- Seals the cover plate under the foot of a bench robot to IP54. 1,000 a year.
- Seat in the foot: 97.6 mm across and 0.8 mm deep. Outside it, a metal land stops the plate, which is flat and 99.6 mm across.
- The foot's hollow leaves only the ring outside radius 46.7 mm to seal on. At each screw the metal widens inward to radius 40 mm.
- Four M2.5 screws pass at radius 45.5 mm, 90° apart.
- The plate comes off for service, and the gasket should go back with it.

The land fixes the squeezed height at 0.8 mm, so 1 mm silicone sheet is compressed by a fifth however hard the screws are turned. A flat ring cut on a steel-rule die needs only a cheap tool.

The outside is 97.2 mm, 0.2 mm clear of the seat all round. Between the screws the gasket seals on the narrow ring of metal outside radius 46.7 mm.

If the seal stayed outside the screws, their holes in the plate would open into the hollow, so at each screw it passes inside. A 2.7 mm notch, open to the outer edge, lets each screw through. The 85 mm bore leaves 1.65 mm of unbroken silicone between notch and hollow, lying on the widened metal. Water that creeps in along a screw thus stays outside the seal. That narrow strip is also where the gasket tears first if it is pulled off carelessly.

The model, in build123d:

```python
"""Floor gasket."""

import math
from build123d import *

GASKET = 1
GASKET_LAND = 1.2
GASKET_INSET = 0.2
BOSS_R = 3.2
CORNER_ANGLE = 45
BOARD_HOLE = 2.7
FLOOR_D = 100
FLOOR_SCREW_R = 45.5


def polar(r, angle, z=0):
    return (r * math.cos(math.radians(angle)), r * math.sin(math.radians(angle)), z)


def pattern(r, count, start=0, z=0):
    """Points evenly spaced on a bolt circle."""
    return [polar(r, start + 360 / count * k, z) for k in range(count)]


def corners(r, z=0):
    return pattern(r, 4, CORNER_ANGLE, z)


def gasket_sizes(d, screw_r):
    """Outside and bore of the gasket; d is the recess in the foot that takes the plate, 0.4 wider than the plate."""
    return d - 2 * (GASKET_LAND + GASKET_INSET), 2 * (screw_r - BOSS_R + GASKET_INSET)


d = FLOOR_D
screw_r = FLOOR_SCREW_R

outside, bore = gasket_sizes(d, screw_r)
with BuildPart() as part:
    with BuildSketch():
        Circle(outside / 2)
        Circle(bore / 2, mode=Mode.SUBTRACT)
        for edge, screw in zip(corners(d / 2), corners(screw_r)):
            SlotCenterPoint(edge[:2], screw[:2], BOARD_HOLE, mode=Mode.SUBTRACT)
    extrude(amount=GASKET)

result = part.part
```
